Cover the top of the shoulder, where a fixed mount carries the arm's first servo. It takes no load beyond knocks. Datum: the shoulder's pitch axis at the chest's side, x outward, z up.

- Mount: a block 42 mm wide and up to z 49 runs out to x 66. A round sleeve of 57 mm surrounds the axis from x 59. From x 66 outward the mount is wider, and the shell must end before it.
- At the chest, the mount's plate reaches y ±42 and z 56.
- Fixing faces: y ±30, looking forward and back, with pilot holes for 2.9 mm screws at x 56, z 19 and z 44.
- A second cover closes the underside. Its edge runs from z 12 at the chest to z 1 at the arm.
- Two leads leave outward above the block at about z 54; their plugs are 10 x 4 mm.

Left and right are needed, 40 a year in all. Indoor use.

As it carries nothing, a thin shell is enough: PETG, printed, with 2 mm walls.

It is a rounded hood, open toward the chest and closed by a 2 mm end wall at x 65.7, just short of the mount's wide part. It tapers from 100 to 80 mm in width on the way out. The end wall is cut out round the block and the sleeve with about 0.3 mm of room. A slot above, 11.5 mm wide, passes the leads with their plugs on.

Four screws go in from front and back. Each has a 10 mm post that reaches in from the shell to the mount's face, so the head lies deep inside the outline. The lower edge falls from z 13 to z 7 and stays above the other cover.

The shape is the same front and back, so one piece serves both shoulders. A raised ridge of 1.6 mm decorates each side and ends in a blunt tip, so that it prints.

CAD program (FreeCAD, mm):

```python
"""Upper shoulder shell."""

import math
import FreeCAD as App
import Part
from FreeCAD import Vector

COVER_WALL = 2
LEAD_HOLE = 11.5  # passes a bus plug of 10 x 4
COVER_SCREW = {"grip": 2.5, "clear": 3.3, "room": 6.4}
SHOULDER_RIDGE = [(3, 72), (3, 69.5), (64, 18), (64, 51), (28, 59)]  # its tip is blunt, so that it prints
SHOULDER_ROWS = [(0.3, -50, 50, -38, 79, 3.2), (33, -46, 46, -34, 72, 3.2), (65.7, -40, 40, -31, 65, 3.2)]
SHOULDER_SLEEVE = (57, 59)
SHOULDER_SEAM = ((13, 7), (12, 1))  # height of the upper and the lower shell's edge, at the chest and at the arm


def polar(radius, angle):
    return radius * math.cos(math.radians(angle)), radius * math.sin(math.radians(angle))


def lobe(d, low, high, start, end):
    """Two circles at y = 0 and the tangents between them, extruded along x."""
    r = d / 2
    a, b = Vector(start, 0, low), Vector(start, 0, high)
    side, up = Vector(0, r, 0), Vector(0, 0, r)
    wire = Part.Wire([
        Part.Arc(a - side, a - up, a + side).toShape(),
        Part.LineSegment(a + side, b + side).toShape(),
        Part.Arc(b + side, b + up, b - side).toShape(),
        Part.LineSegment(b - side, a - side).toShape(),
    ])
    return Part.Face(wire).extrude(Vector(end - start, 0, 0))


def pad(corners, start, end):
    """Extrudes corners (x, z) along y."""
    points = [Vector(x, start, z) for x, z in corners]
    return Part.Face(Part.makePolygon(points + points[:1])).extrude(Vector(0, end - start, 0))


def skin(rows, wall=0, past=(0, 0)):
    """Lofts rounded sections. With wall it is the room inside, whose ends lie so far past the first and the last row."""
    sections = []
    for k, (at, u0, u1, v0, v1, full) in enumerate(rows):
        half_u, half_v = (u1 - u0) / 2 - wall, (v1 - v0) / 2 - wall
        x = at - past[0] * (k == 0) + past[1] * (k == len(rows) - 1)
        points = []
        for n in range(24):
            c, s = polar(1, 15 * n)
            r = (abs(c) ** full + abs(s) ** full) ** (-1 / full)
            points.append(Vector(x, (u0 + u1) / 2 + half_u * c * r, (v0 + v1) / 2 + half_v * s * r))
        curve = Part.BSplineCurve()
        curve.interpolate(Points=points, PeriodicFlag=True, Parameters=[float(n) for n in range(25)])
        sections.append(Part.Wire([curve.toShape()]))
    return Part.makeLoft(sections, True, False)


def relief(rows, high, deep, outline, start, end):
    """The layer from deep under a loft's face to high above it, within an outline seen from the front."""
    layer = skin(rows, -high).cut(skin(rows, deep, (0.2, 0.2)))
    return layer.common(pad(outline, start, end))


def drill(point, way, screw, reach):
    """Head room and clearance; reach is the room above the head."""
    head = point + way * screw["grip"]
    room = Part.makeCylinder(screw["room"] / 2, reach, head, way)
    clearance = Part.makeCylinder(screw["clear"] / 2, screw["grip"] + 2, point - way, way)
    return room.fuse(clearance)


def boss(point, way, d, high):
    """A post round a screw, from the meeting face to high above it."""
    post = Part.makeCylinder(d / 2, high)
    # the post's seam line lies under the ridge
    post.Placement = App.Placement(point, App.Rotation(Vector(1, 0, 1), Vector(0, 0, 0), way, "ZXY"))
    return post


SHELL_POST = 30
UPPER_SHELL_SCREWS = [(Vector(56, side * SHELL_POST, z), Vector(0, side, 0)) for side in (-1, 1) for z in (19, 44)]
seam = SHOULDER_SEAM[0]

end = SHOULDER_ROWS[-1][0]
part = skin(SHOULDER_ROWS)
part = part.cut(skin(SHOULDER_ROWS, COVER_WALL, (1, -COVER_WALL)))
part = part.multiFuse([boss(point, way, 10, 16) for point, way in UPPER_SHELL_SCREWS])
part = part.common(skin([(x, y0 - 0.1, y1 + 0.1, z0 - 0.1, z1 + 0.1, full) for x, y0, y1, z0, z1, full in SHOULDER_ROWS], 0, (1, 1)))
part = part.fuse(relief(SHOULDER_ROWS, 1.6, 1, SHOULDER_RIDGE, -60, 60))
part = part.cut(Part.makeCylinder(2.5 / 2, 120, Vector(56, -60, 57), Vector(0, 1, 0)))
part = part.cut(pad([(-1, seam[0]), (end + 1, seam[1]), (end + 1, -100), (-1, -100)], -60, 60))
part = part.cut(Part.makeBox(end + 1 - 50, 42.6, 64.3, Vector(50, -21.3, -15)))
part = part.cut(lobe(SHOULDER_SLEEVE[0] + 0.6, 0, 1, SHOULDER_SLEEVE[1] - 0.3, end + 1))
part = part.cut(lobe(LEAD_HOLE, 46, 55, 50, end + 1))  # the arm's leads
for point, way in UPPER_SHELL_SCREWS:
    part = part.cut(drill(point, way, COVER_SCREW, 16))

result = part
Part.show(result)
```
